We need the gear that turns a welding robot's hollow forearm shaft. All distances run back from the rear face of a 55 x 90 ball bearing, in mm; the gear must butt on its inner ring, which is 68 across.

The shaft, 55 in diameter, ends 37 back. Its key, 6 wide and 14 long, is centred at 19 and needs 2.8 of depth in the gear. A pinion of module 2 with 48 teeth runs 130 off the axis, from 35 to 53 back. The gear also carries the outer ring of a 35 x 62 x 14 bearing, from 39 to 53.

The case leaves a hole of 82 up to 15 back, then a room of 174. Another wheel starts at 58. Peak torque is 62 N m at up to 1,760 rpm, in grease. Fitters reach the gear from the rear only, and it sits tight on its shaft. 200 a year.

The centre distance fixes the teeth: 130 mm at module 2 makes 130 teeth together, so 82 here. Their tips reach 168 in the 174 room. The tooth load is only 62 / 0.082 = 760 N, which 18 mm of face carries with ease.

I turn the blank from 16MnCr5, hob and case-harden it, then grind the bore and the bearing seat, which must run true to each other.

A long 70 mm hub reaches through the case's hole to the bearing. Its last 2 mm are turned down to 66, so it touches the inner ring only. The 62 bearing sits inside the tooth band, 1 mm clear of the step in front of it, and so costs no length.

The bore is a press fit on the shaft. Since nobody can reach in front of the gear, two M8 threads on a 110 circle let a puller draw it off to the rear.

CAD program (CadQuery, mm):

```python
"""Wheel 4, the gear on the hollow shaft. z is its axis and runs forward; the rear face of the 55 x 90 bearing lies at z = 227."""

import math
import cadquery as cq

KEY_WIDTH, KEY_DEPTH = 6, 2.8  # DIN 6885 A: width, depth in the hub
PRESS = 0.014  # a bearing's seat in a wheel is this much under the bearing's outside
HUB_FIT = 0.02  # a wheel's bore is ground this much under its shaft's nominal size, P7
LEAD_IN = 0.5
BACKLASH = 0.12
B6007_OUTER, B6007_WIDTH = 62, 14
B6011_BORE = 55
ROOT = 235
MODULE = 2
TEETH = 82
GEAR_Z = (174, 192)
ROOT_SPIGOT = 8


def polar(radius, angle):
    return radius * math.cos(math.radians(angle)), radius * math.sin(math.radians(angle))


def tip_d(module, teeth):
    return module * (teeth + 2)


def tooth_gap(module, teeth, z0, z1, backlash=BACKLASH):
    """The gap between two involute teeth, 20 degrees; it lies on +x."""
    pitch, root, tip = module * teeth / 2, module * (teeth - 2.5) / 2, tip_d(module, teeth) / 2
    base = pitch * math.cos(math.radians(20))

    def involute(r):
        a = math.acos(min(1, base / r))
        return math.degrees(math.tan(a) - a)

    def half(r):
        return math.degrees((math.pi * module / 2 + backlash) / 2 / pitch) - involute(pitch) + involute(r)

    low, high = [[polar(r, way * half(r)) for r in (root, pitch, tip + 0.1)] for way in (-1, 1)]
    return (
        cq.Workplane("XY", origin=(0, 0, z0 - 0.5))
        .moveTo(*low[0])
        .threePointArc(low[1], low[2])
        .lineTo(tip + 1, 0)
        .lineTo(*high[2])
        .threePointArc(high[1], high[0])
        .close()
        .extrude(z1 - z0 + 1)
    )


ROOT_BEARING_Z = ROOT - ROOT_SPIGOT
MIDDLE_SHOULDER = GEAR_Z[0] + B6007_WIDTH
PULLER_THREAD, PULLER_PITCH_D = 8, 110

z0, z1 = GEAR_Z
tip_r = tip_d(MODULE, TEETH) / 2
hub_r, nose_r = 70 / 2, 66 / 2
nose_z = ROOT_BEARING_Z - 2
seat_r, seat_end = (B6007_OUTER - PRESS) / 2, MIDDLE_SHOULDER + 1
bore_r = (B6011_BORE - HUB_FIT) / 2

# The turned blank (radius, z), with a lead-in chamfer on each square outside corner
profile = [
    (tip_r - LEAD_IN, z0),
    (tip_r, z0 + LEAD_IN),
    (tip_r, z1 - LEAD_IN),
    (tip_r - LEAD_IN, z1),
    (hub_r, z1),
    (hub_r, nose_z - LEAD_IN),
    (hub_r - LEAD_IN, nose_z),
    (nose_r, nose_z),
    (nose_r, ROOT_BEARING_Z - LEAD_IN),
    (nose_r - LEAD_IN, ROOT_BEARING_Z),
    (bore_r + LEAD_IN, ROOT_BEARING_Z),
    (bore_r, ROOT_BEARING_Z - LEAD_IN),
    (bore_r, seat_end + LEAD_IN),
    (bore_r + LEAD_IN, seat_end),
    (seat_r, seat_end),
    (seat_r, z0 + LEAD_IN),
    (seat_r + LEAD_IN, z0),
]
blank = cq.Workplane("XZ").polyline(profile).close().revolve(360, (0, 0, 0), (0, 1, 0))

pullers = (
    cq.Workplane("XY", origin=(0, 0, z0))
    .pushPoints([(0, PULLER_PITCH_D / 2), (0, -PULLER_PITCH_D / 2)])
    .circle(PULLER_THREAD / 2)
    .extrude(z1 - z0)
)

# A broached keyway in the hub along z, on its +x side
keyway = cq.Workplane("XY", origin=(0, 0, z0)).box(
    B6011_BORE / 2 + KEY_DEPTH, KEY_WIDTH, ROOT_BEARING_Z - z0, centered=(False, True, False)
)

# The first tooth stands on +x
gap = tooth_gap(MODULE, TEETH, z0, z1).val()
gaps = cq.Workplane("XY").polarArray(0, 180 / TEETH, 360, TEETH).eachpoint(lambda loc: gap.moved(loc))

result = blank.cut(pullers).cut(keyway).cut(gaps)
```
